Access to a drone's power board is through an opening in the top of its hull. Please design the cover.

The opening's lower edge is a flat line 203 mm long in side view, with 10 mm corner radii; the opening is about 140 mm wide there. Use the front end of that line, on the centreline, as the datum: y runs aft along it, z out of the hull. The hull's surface, supplied as a file, crowns 13 to 18 mm above the line, and the cover must continue it.

Around the opening, 1.5 mm outside its edge, runs a ledge with foam tape 3 mm thick, to be squeezed to 2. The ledge is at z -1.5 along the sides; it rises round the corners and stands nearly upright across the ends. Four M3 threads stand in bosses whose tops are at z 0.5, at x ±52, y 16 and x ±54, y 187. The ledge is a printed part, so expect its holes to scatter.

It sees rain, sun and about 13 N of suction at top speed. 120 a year.

The cover is a doubly curved piece of the hull with bosses inside, and only 120 are needed a year. I print it in PA12 powder and paint it, which avoids a mould and allows the screw wells in one piece.

- The shell is 1.3 mm thick. A rim, 1.6 mm thick and reaching 8 mm in from the surface, stiffens its edge and presses on the foam.
- The edge stops 0.5 mm short of the opening all round. Along the sides its underside therefore lies at z 0.5, which is 2 mm above the ledge: the squeeze that the tape needs. Across the ends the same 2 mm is left between the upright faces.
- Four 9 mm bosses meet those of the ledge at the same height. Contact there sets the squeeze, not the screw's torque.
- The holes are 3.7 mm and the wells 6.4 mm, for M3 button heads of 5.7. That gives 0.7 mm of play at shank and head, because two printed patterns on a 201 mm diagonal don't match exactly.
- A 2 mm floor remains under each head.
- The holes lie inside the ring of foam, and the wells hold rain. An EPDM washer, 3 x 6 x 0.6 mm, must therefore seal each screw under its head.

The model, in CadQuery:

```python
"""Centre cover, drawn in the hull's axes: x to the left, y aft, z up.
The brief's datum lies at (0, 48, 358), and its y axis dips 5.7 degrees toward the tail."""

import math
import cadquery as cq

SHELL = 1.3
SIDES = (1, -1)  # left, right
POD = [(-388, 5, 239, 249, 244, 2, 2), (-380, 18, 226, 266, 244, 2.1, 2.1), (-355, 39, 206, 297, 246, 2.3, 2.4), (-310, 60, 188, 325, 249, 2.5, 2.8),
       (-240, 77, 176, 349, 254, 2.8, 3.3), (-135, 87, 170, 364, 262, 3, 3.8), (0, 90, 170, 372, 272, 3.4, 4), (110, 89, 171, 369, 278, 3.8, 4),
       (230, 83, 176, 354, 278, 3.8, 3.8), (360, 68, 188, 337, 274, 3.4, 3.4), (530, 49, 208, 322, 272, 3, 3), (735, 34, 232, 309, 273, 2.5, 2.5),
       (860, 28, 247, 303, 275, 2, 2), (1138, 28, 247, 303, 275, 2, 2)]
POD_DRAFT = 0.03  # spine and keel line draw out of the moulds
CONE_END = POD[-1][0]
HATCH, HATCH_RADIUS = [(250, 400), (250, 338), (48, 358), (48, 400)], 10
SEAM = 0.5
RIM = 1.6
SILL_WIDE = 8
COVER_SCREWS = ((52, 16), (54, 187))  # x, and distance along the sill
WELL_FLOOR = 2.5
COVER_HOLE, WELL_D = 3.7, 6.4  # 0.7 of play at shank and head, for the scatter of two printed hole patterns


def even(a, b, count):
    """From a to b in steps."""
    return [a + (b - a) * k / count for k in range(count + 1)]


def curve(rows, at):
    """The row at a place between the given ones, on smooth curves that never overshoot."""
    k = min(max(sum(r[0] <= at for r in rows) - 1, 0), len(rows) - 2)
    rate = lambda j: [(b - a) / (rows[j + 1][0] - rows[j][0]) for a, b in zip(rows[j], rows[j + 1])]
    slope = lambda j: rate(0) if j == 0 else rate(j - 1) if j == len(rows) - 1 else [2 * p * q / (p + q) if p * q > 0 else 0 for p, q in zip(rate(j - 1), rate(j))]
    h = rows[k + 1][0] - rows[k][0]
    t = (at - rows[k][0]) / h
    return [(1 + 2 * t) * (1 - t) ** 2 * a + t * (1 - t) ** 2 * h * p + t * t * (3 - 2 * t) * b + t * t * (t - 1) * h * q
            for a, b, p, q in zip(rows[k], rows[k + 1], slope(k), slope(k + 1))]


def pod_points(y, inset=0.0, count=42):
    """The fuselage's outline (x, z) at y, at a depth under the paint."""
    def point(at, turn):
        _, half, low, high, mid, above, below = curve(POD, at)
        c, s = math.cos(turn), math.sin(turn)
        n, tall = (above, high - mid) if s > 0 else (below, mid - low)
        r = (abs(c) ** n + abs(s) ** n) ** (-1 / n)
        return cq.Vector(half * r * c, at, mid + (tall - POD_DRAFT * min(n - 2, 1) * half * r * abs(c)) * r * s)
    points = []
    for k in range(count):
        turn = math.tau * k / count
        normal = (point(y + 0.5, turn) - point(y - 0.5, turn)).cross(point(y, turn + 0.01) - point(y, turn - 0.01)).normalized()
        p = point(y, turn)
        depth = inset / (1 - normal.y ** 2)
        points.append((p.x - normal.x * depth, p.z - normal.z * depth))
    return points


def pod(inset=0.0):
    """The fuselage round the hatch, at a depth under the paint."""
    def section(y):
        points = [cq.Vector(x, y, z) for x, z in pod_points(y, inset)]
        half = len(points) // 2
        runs = points[:half + 1], points[half:] + points[:1]
        rise = lambda run, k, j: cq.Vector(0, 0, run[j].z - run[k].z)
        return cq.Wire.assembleEdges([
            cq.Edge.makeSpline(run, tangents=[rise(run, 0, 1), rise(run, -2, -1)], parameters=list(range(half + 1)), scale=False)
            for run in runs])
    body = even(POD[5][0], CONE_END, 42)
    runs = [body[0:8], body[7:15]]
    # One solid through several runs of sections that meet end to end
    faces = [cq.Face.makeFromWires(section(runs[0][0])), cq.Face.makeFromWires(section(runs[-1][-1]))]
    for run in runs:
        loft = cq.Solid.makeLoft([section(y) for y in run])
        faces += [f for f in loft.Faces() if f.geomType() != "PLANE"]
    return cq.Workplane(obj=cq.Solid.makeSolid(cq.Shell.makeShell(faces)).fix())


def opening(inset):
    """All that lies within the hatch's side profile, right across the fuselage."""
    return (
        cq.Workplane("YZ", origin=(-120, 0, 0))
        .polyline(HATCH).close()
        .offset2D(-inset)
        .extrude(240)
        .edges("|X").fillet(HATCH_RADIUS - inset)
    )


# The front end of the cover's sill, with z pointing out of the fuselage
sill = cq.Plane(origin=(0, 48, 358), xDir=(1, 0, 0), normal=(0, 20, 202))
cover_screws = [(side * x, y) for x, y in COVER_SCREWS for side in SIDES]


def rounds(d, z0, z1):
    """Bosses or holes of one diameter at the screws, from z0 to z1."""
    return cq.Workplane(sill).workplane(offset=z0).pushPoints(cover_screws).circle(d / 2).extrude(z1 - z0)


def rim_edge():
    """The inner edge of the cover's rim where it is still 0.8 thick, in the plane of the sill."""
    def point(along):
        _, y, z = sill.toWorldCoords((0, along, SEAM + RIM - 0.8)).toTuple()
        arch = pod_points(y, SILL_WIDE, 120)[:31]
        (x0, z0), (x1, z1) = next(pair for pair in zip(arch, arch[1:]) if pair[1][1] > z)
        return x0 + (x1 - x0) * (z - z0) / (z1 - z0), along
    left = [point(along) for along in even(8, math.dist(*HATCH[1:3]) - 8, 12)]
    return [*left, *((-x, y) for x, y in left[::-1])]


# A piece of the skin with a rim turned in
cover = (
    pod().intersect(opening(SEAM))
    .cut(pod(SHELL).intersect(opening(SEAM + RIM)))
    .cut(pod(SILL_WIDE))
)
cover = cover.cut(cq.Workplane(sill).polyline(rim_edge()).close().extrude(SEAM + RIM + 1))

# Screw bosses and wells
cover = cover.union(rounds(9, SEAM, 30).intersect(pod(0.6)))
cover = cover.cut(rounds(COVER_HOLE, 0, 30)).cut(rounds(WELL_D, WELL_FLOOR, 30))

result = cover
```
